This block houses a lever lock that presses a shoe onto a steel strip. Datum: the lever's axle, 5.95 mm thick, across the strip. The strip is 18 mm wide, its top 14.5 mm below the axle. On the axle turns an eccentric, 16 mm across, 11 mm wide, thrown 1 mm; its M3 set screw is tightened from above, 6° off vertical. The shoe is 47 x 11 mm, and its ends rise to 9.5 mm below the axle when loose. A vertical steel fin, 1.5 mm thick, holds the block down by two 3 mm pins, 16 mm long, 5.5 mm below the axle and 13.5 and 29.5 mm along. The fin stands in the middle of the strip, from 9.5 to 33.5 mm along and up to 2.1 mm below the axle; from there to 48.5 mm it stands only 1.5 mm above the strip. Pin spacing may be out by 0.3 mm, but height must stay true. The lever's peg rests on top at 20.5 mm either side, 0.5 mm below the axle. The shoe pushes back with up to 220 N. The mechanism should be visible. 100 a year.

The axle pulls up at one place and the pins hold down beside it, so the nearer pin takes 220 x 29.5 / 16 = 406 N. Over 14.3 x 3 mm of pin that averages 9.5 MPa, which printed clear resin can bear. Printing also makes the inner rooms in one piece, at a number too small for a mould.

The block is 74 x 18 mm, with a hump of 11 mm radius round the axle and level tops beside it for the lever's peg. Inside, a room 11.4 mm wide clears the eccentric and shoe and leaves 3.3 mm cheeks for the axle. The underside stays 0.2 mm off the strip.

The nearer pin gets a 3.1 mm round hole. The other gets a slot 3.6 mm long and 3.1 mm high, which absorbs the spacing error without changing the height. A 3.4 mm hole through the hump reaches the set screw. The end away from the fin is cored out.

CAD program (build123d, mm):

```python
"""Lock block. Its origin is on the axle."""

from math import asin, atan2, cos, dist, pi, radians, sin
from build123d import *

def polar(r, angle, about=(0, 0)):
    return about[0] + r * cos(radians(angle)), about[1] + r * sin(radians(angle))


STRIP_W = 18
STRIP_T, STRIP_Z = 1, 12  # thickness and underside
STRIP_TOP = STRIP_Z + STRIP_T
CLEAR_M3 = 3.4
LOCK, LOCK_HALF, LOCK_TOP, HUMP_R = (80.5, 27.5), 37, 27, 11
LOCK_PLAY, LOCK_ROOM_W = 0.2, 11.4
CAM_D = 16
CAM_THROW = 1
PAST_CENTRE = 6
SHOE_HALF = 23.5
SHOE_T = 2
SHOE_PAD_T = 3
SQUEEZE = 0.9
SHOE_Z = STRIP_TOP + SHOE_PAD_T - SQUEEZE
FIN_T, FIN_WEB, FIN_END, FIN_RIDGE = 1.5, 9.5, 48.5, STRIP_TOP + 1.5
FIN_FOOT = -1
FIN_Z = 5.2
FIN_LUG = (33.5, 25.4)
BLOCK_PINS = [(13.5, 22), (29.5, 22)]
LOCK_PIN_HOLE, LOCK_PIN_SLOT = 3.1, 3.6  # the pin nearer the axle locates and the other lies in a slot along the strip
X = Vector(1, 0, 0)
Y = Vector(0, 1, 0)
CUT, ON_END = Mode.SUBTRACT, (Align.CENTER, Align.CENTER, Align.MIN)


def at(place, y):
    return place[0], y, place[1]


def about(middle, size):
    return middle - size / 2, middle + size / 2


def wrap(circles, grow=0):
    """The face inside a band laid anticlockwise round (x, y, r); a negative r is a hollow corner."""
    circles = [(x, y, r + grow) for x, y, r in circles]
    ahead = circles[1:] + circles[:1]
    ways = [atan2(b[1] - a[1], b[0] - a[0]) - asin((b[2] - a[2]) / dist(a[:2], b[:2])) for a, b in zip(circles, ahead)]
    touch = lambda c, way: (c[0] + c[2] * sin(way), c[1] - c[2] * cos(way))
    edges = []
    for here, there, come, go in zip(circles, ahead, ways[-1:] + ways, ways):
        if here[2]:
            turn = (go - come) % (2 * pi) - 2 * pi * (here[2] < 0)
            edges.append(Edge.make_three_point_arc(touch(here, come), touch(here, come + turn / 2), touch(here, go)))
        edges.append(Edge.make_line(touch(here, go), touch(there, go)))
    return Face(Wire(edges))


def slab(face, ys, mode=Mode.ADD):
    """A side outline extruded across the product."""
    extrude(Plane.XZ.offset(-ys[0]) * face, amount=ys[1] - ys[0], dir=Y, mode=mode)


def block(xs, ys, zs, mode=Mode.ADD):
    with Locations(tuple(sum(span) / 2 for span in (xs, ys, zs))):
        Box(*(abs(b - a) for a, b in (xs, ys, zs)), mode=mode)


def post(foot, way, d, length, mode=Mode.ADD):
    with Locations(Plane(foot, z_dir=way)):
        Cylinder(d / 2, length, align=ON_END, mode=mode)


def bore(mouth, way, d, depth, lead=0.3):
    """A hole with a 90 degree lead-in."""
    post(mouth, way, d, depth, CUT)
    if lead:
        with Locations(Plane(mouth, z_dir=way)):
            Cone(d / 2 + lead, d / 2, lead, align=ON_END, mode=CUT)


def slot(mouth, way, width, length, depth, lead=0.3):
    """A hole drawn out along x, with a 90 degree lead-in."""
    for grow, amount, taper in ((0, depth, 0), (2 * lead, lead, 45)):
        with BuildSketch(Plane(mouth, x_dir=X, z_dir=way)) as outline:
            SlotOverall(length + grow, width + grow)
        extrude(outline.sketch, amount=amount, dir=way, taper=taper, mode=CUT)


FIN = [(FIN_FOOT + 2, FIN_Z + 2, 2), (FIN_END - 1, FIN_Z + 1, 1), (FIN_END - 1, FIN_RIDGE - 1, 1), (FIN_LUG[0] + 1, FIN_RIDGE + 1, -1),
       (FIN_LUG[0] - 2, FIN_LUG[1] - 2, 2), (FIN_WEB + 2, FIN_LUG[1] - 2, 2), (FIN_WEB - 0.4, STRIP_Z, -0.4), (FIN_FOOT + 2, STRIP_Z - 2.4, 2)]

under, top, half, room = STRIP_TOP + LOCK_PLAY - LOCK[1], LOCK_TOP - LOCK[1], STRIP_W / 2, CAM_D / 2 + CAM_THROW + 0.4
right = [(LOCK_HALF - 1, under + 1, 1), (LOCK_HALF - 7, top - 7, 7), (16.5, top + 5, -5)]
with BuildPart() as lock:
    slab(wrap([*right, (0, 0, HUMP_R), *[(-x, z, r) for x, z, r in right[::-1]]]), (-half, half))
    slab(wrap([(room, under, 0), (0, 0, room), (-room, under, 0)]), about(0, LOCK_ROOM_W), CUT)
    block(about(0, 2 * SHOE_HALF + 0.4), about(0, LOCK_ROOM_W), (under, SHOE_Z + SHOE_T + SQUEEZE + 0.3 - LOCK[1]), CUT)
    for xs, roof in (((-SHOE_HALF, -room - 2.5), top - 2.5), ((2.5 - LOCK_HALF, -SHOE_HALF - 2.7), top - 5)):  # cored out
        block(xs, about(0, LOCK_ROOM_W), (under, roof), CUT)
    slab(wrap([(x, z - LOCK[1], r) for x, z, r in FIN], 0.2), about(0, FIN_T + 0.2), CUT)
    block((0, FIN_WEB), about(0, FIN_T + 0.2), (under, FIN_LUG[1] + 0.2 - LOCK[1]), CUT)
    post((0, 0, 0), at(polar(1, 90 - PAST_CENTRE), 0), CLEAR_M3, HUMP_R + 1, CUT)  # way for the eccentric's set screw
    block(about(0, 0.5), (-half, half), (HUMP_R - 0.25, HUMP_R), CUT)  # seam across the crest
    for side in (-1, 1):
        bore((0, side * half, 0), -side * Y, 6.2, half)
        locating, floating = [(x, side * half, z - LOCK[1]) for x, z in BLOCK_PINS]
        bore(locating, -side * Y, LOCK_PIN_HOLE, half)
        slot(floating, -side * Y, LOCK_PIN_HOLE, LOCK_PIN_SLOT, half)

result = lock.part
```
